The rear half of a robot's head shell is needed. Datum: the head's centre, in the plane where it meets the front half; x sideways.

- The front half's rim, which it must match: half height 129 mm at x = 0, 120 at 45, 96 at 82 and 71 at 105, about a middle that lies 1, 2, 3 and 1 mm above the datum.
- Ear rings close both sides. Their flat backs are at x = ±118.3, ovals 146 mm long and 120 mm high, centred 4 mm behind the datum.
- A 68 mm neck tube enters from below, on the vertical axis through the datum, and turns with the head.
- Fittings inside reach 37 mm behind the datum.
- A separate frame bonded inside takes four screws from behind, at x = ±76, heights −78 and +82, with 7.4 mm heads.
- Load: a hand pushes the head with 60 N; the bonded frame passes it on.
- White, wiped daily. 100 a year.

A head-sized shell at 100 a year suits vacuum forming: 3 mm ABS, white right through, so that scratches don't show another colour. The 3 mm is the wall after forming: the shell has about twice the area of its mouth, so the sheet must start about 6 mm thick to leave 3 mm on average.

It is drawn as a single bowl, 136 mm deep, that opens toward the front half. Near the rim the walls lean in by about 2.7° (0.05 × 129 / 136), enough to leave the tool. The rim stops 0.5 mm short of the joint plane, half of a 1 mm seam.

Trimming makes the other openings. Flat cuts at ±118 mm leave half ovals that the ear rings cover, 0.3 mm away. A level cut 117 mm below the centre opens the underside for the neck. The tube turns with the head, so a plain gap round it is enough.

Four 9 mm holes, drilled in a jig, let the 7.4 mm screw heads and the key through to the frame inside. The shell itself isn't clamped, so it can't crack under a screw.

CAD program (build123d, mm):

```python
"""Helmet rear."""

import math
from bisect import bisect
from functools import cache
from build123d import *

WALL = 3  # formed ABS
SEAM = 0.5  # half of the gap between two shells
LEAN = 0.05  # draft of a formed half at its rim
SKIRT_Y = -20  # skirt, hips and waist are formed in halves that meet in this plane
SKIRT_ROWS = ((16, 0, 249, -268, 284), (60, 0, 255, -275, 290), (100, 0, 254, -275, 288), (160, 0, 241, -269, 272), (285, 0, 208, -250, 234),
              (400, 0, 181, -231, 198), (515, 0, 162, -214, 166), (630, 0, 152, -200, 144), (750, 0, 150, -188, 127), (800, 0, 143, -181, 113),
              (840, 0, 124, -168, 87), (870, 0, 106, -158, 63), (900, 0, 108, -159, 66), (950, 0, 122, -170, 84), (1016, 0, 148, -175, 105))
TORSO_ROWS = ((870, 0, 113, -172, 68), (925, 0, 123, -182, 86), (975, 0, 143, -186, 104), (1030, 0, 168, -183, 119), (1090, 0, 188, -166, 130),
              (1140, 0, 190, -144, 132), (1175, 0, 173, -122, 128), (1200, 0, 141, -99, 121), (1225, 0, 98, -70, 108), (1254, 0, 48, -34, 86))
HEAD_HALF = ((0, 1, 129, -124, 136), (45, 2, 120, -117, 128), (82, 3, 96, -99, 108), (105, 1, 71, -79, 87), (124, 0, 53, -61, 69))
HEAD_ROWS = (*((-r[0], *r[1:]) for r in HEAD_HALF[:0:-1]), *HEAD_HALF)
SKINS = {"skirt": (SKIRT_ROWS, "z", SKIRT_Y, 101, ((0.09, 0), (0.09, 0))),
         "torso": (TORSO_ROWS, "z", 0, 49, ((0.16, 0), (0.2, 0))),
         "head": (HEAD_ROWS, "x", 0, 41, ((0.28, -0.16), (0.08, 0.03)))}
REAR = 1
DRIVER_HOLE = 9  # lets a shell screw and its key through
HELMET_HALF, CHIN, HELMET_HOLES = 118, -117, (152, 160, 0, 2)  # four screw holes behind: width, height, middle
FAR = 400  # reaches past any shell


def across(y):
    """The plane at y, drawn in x and z; its normal points to the front."""
    return Plane.XZ.offset(-y)


def grid(width, depth, x=0, y=0):
    return [(x + i * width / 2, y + k * depth / 2) for i in (-1, 1) for k in (-1, 1)]


def through(rows, w):
    """The row at w, on curves that pass through the given rows and never overshoot them."""
    k = min(max(bisect([r[0] for r in rows], w) - 1, 0), len(rows) - 2)
    rate = lambda i: [(b - a) / (rows[i + 1][0] - rows[i][0]) for a, b in zip(rows[i], rows[i + 1])]
    slope = lambda i: [2 * p * q / (p + q) if p * q > 0 else 0 for p, q in zip(rate(max(i - 1, 0)), rate(min(i, len(rows) - 2)))]
    h = rows[k + 1][0] - rows[k][0]
    t = (w - rows[k][0]) / h
    return [(1 + 2 * t) * (1 - t) ** 2 * a + t * (1 - t) ** 2 * h * p + t * t * (3 - 2 * t) * b + t * t * (t - 1) * h * q
            for a, b, p, q in zip(rows[k], rows[k + 1], slope(k), slope(k + 1))]


@cache
def between(rows, w):
    """The same row, faired so that highlights run on without a kink."""
    return [sum(v) / 16 for v in zip(*([share * size for size in through(rows, w + 4 * k)] for k, share in zip(range(-2, 3), (1, 4, 6, 4, 1))))]


def skin_point(name, side, w, turn, depth=0):
    """The point of a skin in the section at w; turn runs from 0 to pi, rim to rim; depth is measured square to the surface."""
    rows, axis, parting, _, shapes = SKINS[name]
    full, sag = shapes[side > 0]

    def outside(w, turn):
        _, middle, half, front, rear = between(rows, w)
        s = math.sin(turn)
        return Vector(middle + half * (math.cos(turn) * (1 - LEAN * s + full * s * s) + sag * (s * half / HEAD_HALF[0][2]) ** 2), parting + s * ((rear if side > 0 else front) - parting), w)

    point, source = outside(w, turn), w
    for _ in range(4 if depth else 0):
        normal = (outside(source, turn + 0.001) - outside(source, turn - 0.001)).cross(outside(source + 2, turn) - outside(source - 2, turn)).normalized() * side
        point, source = outside(source, turn) - normal * depth, w + normal.Z * depth
    y = point.Y if 0 < turn < math.pi else parting
    return Vector(point.X, y, w) if axis == "z" else Vector(w, y, point.X)


@cache
def skin(name, side, depth=0):
    """The front or rear half of a body as one solid, its surface lying depth under the outside."""
    rows, _, _, count, _ = SKINS[name]
    sections = []
    for i in range(count):
        w = rows[0][0] + (rows[-1][0] - rows[0][0]) * i / (count - 1)
        points = [skin_point(name, side, w, math.pi * (k / 16), depth) for k in range(17)]
        sections.append(Wire([Edge.make_spline(points, parameters=list(range(17))), Edge.make_line(points[-1], points[0])]))
    return Solid.make_loft(sections)


@cache
def formed_half(name, side):
    """One half of a skin, hollowed to the wall."""
    rows, axis, parting, _, _ = SKINS[name]
    reach = band(rows[0][0] + 3, rows[-1][0] - 3) if axis == "z" else band(-FAR, FAR, rows[-1][0] - 3)
    with BuildPart() as half:
        add(skin(name, side))
        extrude(across(parting + side * SEAM) * reach, amount=FAR, dir=(0, side, 0), mode=Mode.INTERSECT)
        add(skin(name, side, WALL), mode=Mode.SUBTRACT)
    return half.part


def formed_shell(name, side, trim):
    """That half, routed along y to the outline trim."""
    with BuildPart() as shell:
        add(formed_half(name, side))
        extrude(across(SKINS[name][2]) * trim, amount=FAR, dir=(0, side, 0), mode=Mode.INTERSECT)
    return shell.part


def band(low, high, half=FAR):
    with BuildSketch() as region:
        with Locations((0, (low + high) / 2)):
            Rectangle(2 * half, high - low)
    return region.sketch


def helmet_rear_trim():
    return band(CHIN, FAR, HELMET_HALF)


HELMET_SCREWS = grid(*HELMET_HOLES)


def rounds(d, span, places=((0, 0),), axis="z", mode=Mode.ADD):
    """Cylinders along an axis; places are given in the two other coordinates."""
    middle = sum(span) / 2
    with Locations([{"x": (middle, a, b), "y": (a, middle, b), "z": (a, b, middle)}[axis] for a, b in places]):
        Cylinder(d / 2, abs(span[1] - span[0]), rotation={"x": (0, 90, 0), "y": (90, 0, 0), "z": (0, 0, 0)}[axis], mode=mode)


def holes(d, places=((0, 0),), span=(-FAR, FAR), axis="z"):
    rounds(d, span, places, axis, Mode.SUBTRACT)


with BuildPart() as helmet:
    add(formed_shell("head", REAR, helmet_rear_trim()))
    holes(DRIVER_HOLE, HELMET_SCREWS, axis="y")

result = helmet.part
```
